- The face of a robot gripper's jaw that touches the work: machined steel parts of up to 0.5 kg and 15 mm thick, whose finished faces must not be marked.
- Datum: centre of the holder's front face, to which it is fixed.
- Holder: 50 x 33 mm with cut corners and 6 mm thick, with M3 threads at (±17, ±8).
- When the gripper closes empty, the holder stops 6 mm short of the centre plane, and the two opposite pads must meet there.
- Grip force: 40 N.
- It wears, and the user changes it with a hex key.
- Open, the two pads stand 18 mm apart. Each holder sits on a finger, which two M3 screws fix to its jaw from outside.
- Oil and coolant on the parts.
- Two per gripper, 800 a year.

Steel parts scratch if the jaw is as hard as they are, and rubber is soon cut by sharp edges. Brass C360 is softer than the work, stands coolant and machines quickly, so the pad wears instead of the part.

It is a flat plate, 6 mm thick, so that the two pads meet on the centre plane. The outline follows the holder, 50 x 33 mm with 5 mm cut corners that are rounded off. The large face spreads the 40 N to about 0.03 MPa on a part that covers it. At a friction of 0.15 two pads hold 12 N, against 4.9 N of weight.

Four M3 screws go in from the front. The open pads stand only 18 mm apart, too little for the short arm of a 2.5 mm key, about 20 mm, so the user first takes one finger off its jaw by its two screws. The key then reaches both pads. Their 3 mm heads sit in 3.5 mm counterbores, 0.5 mm below the face, and stay clear of the work until the pad has worn by that much. It must be changed before then, or the steel heads mark the part. That leaves 2.5 mm of brass under each head.

The plate is milled and then tumbled, which takes off the burrs that would mark a finished face.

The model, in FreeCAD:

```python
"""Pad. The origin is the centre of the face that touches the work, 6 mm in front of the holder's face; z points to the work."""

import FreeCAD as App
import Part
from FreeCAD import Vector

PAD_T = 6
PAD_W = 50
PAD_H = 33
METRIC = {2: (0.4, 2.4, 4.3, 3.8, 1.5), 2.5: (0.45, 2.7, 4.8, 4.5, 2), 3: (0.5, 3.4, 6, 5.5, 2.5), 4: (0.7, 4.5, 7.5, 7, 3),
          5: (0.8, 5.5, 9.5, 8.5, 4), 6: (1, 6.6, 11, 10, 5), 8: (1.25, 9, 14.5, 13, 6)}

PAD_SCREWS = [(17, 8), (-17, 8), (-17, -8), (17, -8)]


def upright_edges(shape):
    return [e for e in shape.Edges if abs(e.tangentAt(e.FirstParameter).z) > 0.99]


pad = Part.makeBox(PAD_W, PAD_H, PAD_T, Vector(-PAD_W / 2, -PAD_H / 2, -PAD_T))
pad = pad.makeChamfer(5, upright_edges(pad))
pad = pad.makeFillet(2, upright_edges(pad))

holes = []
for x, y in PAD_SCREWS:
    holes.append(Part.makeCylinder(METRIC[3][1] / 2, PAD_T + 2, Vector(x, y, -PAD_T - 1)))
    holes.append(Part.makeCylinder(METRIC[3][2] / 2, 3.5 + 1, Vector(x, y, -3.5)))

result = pad.cut(holes).removeSplitter()
Part.show(result)
```
